- Clear end pane of a machine's front fence; the same pane serves both ends.
- Datum: centre of the inner fence post, level with the top of the sill.
- Sill below, rail above: the opening between them is 1,475 mm high. M5 threads 20 mm below the sill's top edge and 20 mm above the rail's lower edge, at 65, 340 and 615 mm from the datum.
- The inner post is 50 mm wide; the next pane ends 10 mm short of its centre.
- At the outer end other fence parts begin 680 mm from the datum, and the end post at 690 mm.
- The pane is fitted from inside. A moving gripper comes within 150 mm of it.
- People lean on it. The hall varies by 30 °C.
- Four a year.

Glass could shatter toward people, so the pane is 4 mm polycarbonate. It is routed from flat sheet, because a laser browns the edges of this plastic.

It measures 670 x 1,555 mm and laps sill and rail by 40 mm. On the inner post it starts 5 mm past the centre; at the outer end it stops 5 mm before the other parts.

Polycarbonate grows more than steel: 53 x 10⁻⁶ x 1,515 x 30 = 2.4 mm between the screw rows. All sixteen holes are 8 mm for M5 screws, which gives 3 mm in all. Wide washers cover them.

The same play lets a pushed pane bow, and in the warm the growth adds to it. With screws in sill and rail alone that is 3 + 2.4 = 5.4 mm, and a few newtons would open up to √(3 x 1,515 x 5.4 / 8) = 55 mm beside the posts. Behind a slot wider than 20 mm ISO 13857 asks for 850 mm, and the gripper comes within 150 mm.

So five of the holes run up each upright edge, 252.5 mm apart between the screw rows, at 40 and 640 mm from the datum. Both sides are alike, so the pane fits either end. The fence posts' designer is asked for a 60 x 5 mm steel flat, 1,475 mm long, welded upright to the side of each post, flush with the sill's inner face, with M5 threads to match these holes. The outer flat also closes the 15 mm slot at the end post.

Neighbouring screws are now 275 mm apart at most. Play and growth between them are 3 + 0.4 = 3.4 mm, so an edge opens about √(3 x 275 x 3.4 / 8) = 19 mm before it pulls tight. For a slot of 12 to 20 mm the standard asks for 120 mm, and 150 - 19 = 131 mm are left.

Across the 600 mm between the upright edges' screws play and growth are 3 + 1 = 4 mm, so the middle bows about √(3 x 600 x 4 / 8) = 30 mm. That is well under 150 mm, but a hard push has to be tested, at the edges too, which are only 1 mm short of the 20 mm.

The part in build123d (millimetres):

```python
"""Narrow pane. The origin is the middle of the face that lies on sill and rail: 340 from the brief's datum toward the outer end and 737.5 above it. y points up, z into the machine."""

from build123d import *

PANE_T = 4
FENCE_TOP = 2140
BLACK_BEAM = (120, 200, 4)
YELLOW_BEAM = (120, 160, 6)
BLACK_LOW = 105
FENCE_LOW = BLACK_LOW + BLACK_BEAM[1] + YELLOW_BEAM[1]
SILL = (50, 150, 5)
FENCE_TUBE = (50, 50, 3)
POST_LOW, POST_HIGH = FENCE_LOW + SILL[1], FENCE_TOP - FENCE_TUBE[1]
FENCE_PANES = [(-1340, 670), (-500, 980), (500, 980), (1340, 670)]  # middle and width
UP, DOWN, RIGHT, LEFT, REAR, FRONT = (Vector(v) for v in ((0, 0, 1), (0, 0, -1), (1, 0, 0), (-1, 0, 0), (0, 1, 0), (0, -1, 0)))
UNDER_TOP = (Align.CENTER, Align.CENTER, Align.MAX)


def facing(spot, way, along=None):
    """A place whose z points the given way; if that is level, its y points up."""
    if along is None:
        along = RIGHT if abs(way.Z) > 0.9 else UP.cross(way)
    return Plane(spot, along, way).location


def rectangle(u0, u1, v0, v1):
    return [(u0, v0), (u1, v0), (u1, v1), (u0, v1)]


def plate(plane, corners, t, radius=4, mode=Mode.ADD):
    """A flat outline with rounded corners, t thick from the plane."""
    with BuildSketch(plane) as outline:
        Polygon(*corners, align=None)
        if radius:
            fillet(outline.vertices(), radius)
    extrude(outline.sketch, amount=t, dir=plane.z_dir, mode=mode)


def drill(way, mouths, d, depth):
    """Plain holes into a face that looks the given way."""
    with Locations(*[facing(mouth, way) for mouth in mouths]):
        Cylinder(d / 2, depth, align=UNDER_TOP, mode=Mode.SUBTRACT)


def drilled_plate(w, h, t, points, d, radius=4):
    with BuildPart() as piece:
        plate(Plane.XY, rectangle(-w / 2, w / 2, -h / 2, h / 2), t, radius)
        drill(UP, [(x, y, t) for x, y in points], d, t)
    return piece.part


def pane_screws(w, h, inset=20):
    """Three screws along the top of a pane and three along its bottom."""
    return [(x, y) for x in (60 - w / 2, 0, w / 2 - 60) for y in (inset - h / 2, h / 2 - inset)]


def edge_screws(w, h, inset=20):
    """Five screws up each upright edge, evenly spaced between the top and bottom rows; they hold the edges to flats on the posts."""
    return [(x, k * (h - 2 * inset) / 6) for x in (35 - w / 2, w / 2 - 35) for k in range(-2, 3)]


PANE_H = POST_HIGH - POST_LOW + 80
w = FENCE_PANES[0][1]
h = PANE_H

result = drilled_plate(w, h, PANE_T, pane_screws(w, h) + edge_screws(w, h), 8)
```
